A rover's wheel fork is two upright legs under a flat crown, and side loads try to fold it. Two stiffeners, one ahead of the axle and one behind, are to stop that; you are designing the stiffener, 16 a year.

The legs' inner faces are 116 mm apart. The crown's underside is 161 mm above the axle, and its edges lie 52 mm fore and aft of it. The stiffener stands upright across the fork, flush with that edge.

The tyre turns underneath. It is 100 mm wide, with a radius of 125 mm in the middle that falls to 116 mm at its sides, and it must never touch. With the wheel turned across the rover, a stone can push it sideways with 250 N at the ground. Mud and grit are normal.

Without a stiffener each leg is free for 161 mm, from crown to axle. A web 60 mm deep shortens that to 101 mm, and the bending from a side push falls with it.

It is one flat profile, laser-cut from 6 mm 6061-T6 and welded to the crown and both legs. It is 116 mm wide, to fill the gap between them.

The tyre decides the lower edge. An arch 46 mm high leaves 14 mm of metal in the middle, 31 mm above the tread, and runs out to feet 4 mm wide at the legs. The tight spot is the tyre's shoulder, where under 3 mm remains. An arch only 25 mm high would touch there, and a higher one would thin the middle. I accept that a wedged pebble may rub.

The model, in FreeCAD:

```python
"""Fork web. The arched stiffener between the legs; its top edge is y = 0."""

import FreeCAD as App
import Part
from FreeCAD import Vector

PLATE = 6
FORK_Y = 64
FORK_GAP = FORK_Y - PLATE
WEB_H, ARCH_H = 60, 46

z = -PLATE / 2
arch_start = Vector(4 - FORK_GAP, -WEB_H, z)
arch_end = Vector(FORK_GAP - 4, -WEB_H, z)

arch = Part.Arc(arch_start, Vector(0, ARCH_H - WEB_H, z), arch_end).toShape()
outline = Part.makePolygon([
    arch_end,
    Vector(FORK_GAP, -WEB_H, z),
    Vector(FORK_GAP, 0, z),
    Vector(-FORK_GAP, 0, z),
    Vector(-FORK_GAP, -WEB_H, z),
    arch_start,
])
profile = Part.Face(Part.Wire([arch] + outline.Edges))
web = profile.extrude(Vector(0, 0, PLATE))

result = web
Part.show(result)
```
